At one end of a low indoor carrier, a level plate holds two swivel casters below and the battery above. Datum: the middle of the supporting wall's face; x outward, y across.

- Welded neighbours: that wall, 516 wide, and four upright webs 6 thick, x = 0 to 100, at y = ±90 and ±253.
- Casters below: plates 100 square and 7 thick, M8 on 80 x 80 about (97, ±175). Each pushes up with 2.9 kN.
- Battery, 14 kg: M5 at x = 35 and 111, y = 145 and −235; guide studs M5 at (147.5, −100) and (147.5, −175).
- Two electrical units: M4 at x = 13.5 and 96.5, y = 181 and 228.
- Control panel: M5 at (184, ±125).
- A board 90 x 150 lies below, centred at (67, 0), and must lift out upwards.
- The cover's corners are R151 inside, about (59, ±140).
- 200 a year.

The plate takes caster loads between its webs and offers threads to everything else. I cut it from 10 mm S235, which welds to wall and webs and gives M8 eight turns without nuts.

Between the webs it spans 163. Two rows of caster screws at 1.45 kN bend it with about 62 N m. The outer screws stand 37 beyond the webs' ends, so I count only 100 of the plate's width, less the one hole in it: 92 x 10, or about 41 MPa.

A window of 160 x 164 lets the board out with 7 a side across. Its edge stays 5 from the inner webs' faces, which leaves room for the weld. Beyond the window a 24 wide bar carries the control panel.

The outer corners are cut off obliquely and rounded to R15, so the plate stays at least 10 inside the cover's arcs. All holes are tapped in the flat plate before welding.

The model, in CadQuery:

```python
"""Shelf. x counts from the carrier's middle, 238 behind the wall's face; z = 0 is the underside.

The battery and the two units are placed in the carrier's axes, in which the shelf lies turned half round; turn() brings them into the shelf's own.
"""

import cadquery as cq

BULKHEAD_X = 238
BULKHEAD_Y = 258
SHELF_T = 10
SHELF_EDGE = [(BULKHEAD_X, BULKHEAD_Y), (345, BULKHEAD_Y), (398, 212), (436, 165)]
SHELF_WINDOW, SHELF_WINDOW_X = (160, 164), 332
CASTER_AT = (335, 175)
CASTER_HOLES = 80
CONSOLE_SCREW = (422, 125)
CONTACTOR_AT = (-293, -228)
RADIO_AT = (-293, -181)
BATTERY, BATTERY_AT, BATTERY_HOLES = (136, 360, 160), (-311, 45), (76, 380)  # it slides out along the carrier's +y, the shelf's -y, by the end that has its handle and plugs
STUD_HEAD = (11, 2.7)
STUD_YS, STUD_PLAY = (100, 175), 1
UNIT_EAR = 13
UNITS = {  # length over the ears, width, height, spacing of the screws across (0: one an ear)
    "Servo drive": (150, 80, 36, 56),
    "Controller": (140, 140, 52, 110),
    "Converter": (140, 64, 42, 0),
    "Safety controller": (140, 76, 70, 0),
    "Terminal strip": (140, 34, 28, 0),
    "Bus block": (110, 36, 30, 0),
    "Breaker": (96, 46, 46, 0),
    "Contactor": (96, 46, 62, 0),
    "Charge relay": (96, 46, 54, 0),
    "Radio": (96, 46, 28, 0),
}


def grid(dx, dy, at=(0, 0)):
    """The corners of a rectangle dx by dy, or a pair if one of them is 0."""
    return [(at[0] + x, at[1] + y) for x in sorted({-dx / 2, dx / 2}) for y in sorted({-dy / 2, dy / 2})]


def unit_holes(name, at=(0, 0)):
    length, _, _, pair = UNITS[name]
    return grid(length - UNIT_EAR, pair, at)


BATTERY_FEET = grid(*BATTERY_HOLES, BATTERY_AT)
BATTERY_SCREWS = BATTERY_FEET[1::2]
BATTERY_STUDS = BATTERY_FEET[::2] + [(BATTERY_AT[0] - (BATTERY[0] + STUD_HEAD[0]) / 2 - STUD_PLAY, y) for y in STUD_YS]


def shelf_plate(edge, r):
    window = (
        cq.Workplane("XY")
        .box(*SHELF_WINDOW, SHELF_T, centered=(True, True, False))
        .edges("|Z")
        .fillet(8)
        .translate((SHELF_WINDOW_X, 0, 0))
    )
    return (
        cq.Workplane("XY")
        .polyline([(x, -y) for x, y in edge] + edge[::-1])
        .close()
        .extrude(SHELF_T)
        .edges("|Z and (not <X)")
        .fillet(r)
        .cut(window)
    )


def turn(points):
    return [(-x, -y) for x, y in points]


casters = [p for s in (-1, 1) for p in grid(CASTER_HOLES, CASTER_HOLES, (CASTER_AT[0], s * CASTER_AT[1]))]

result = (
    shelf_plate(SHELF_EDGE, 15)
    .faces(">Z")
    .workplane(origin=(0, 0, 0))
    .pushPoints(casters)
    .hole(8)
    .pushPoints(turn(unit_holes("Contactor", CONTACTOR_AT) + unit_holes("Radio", RADIO_AT)))
    .hole(4)
    .pushPoints(turn(BATTERY_SCREWS + BATTERY_STUDS) + grid(0, 2 * CONSOLE_SCREW[1], (CONSOLE_SCREW[0], 0)))
    .hole(5)
)
```
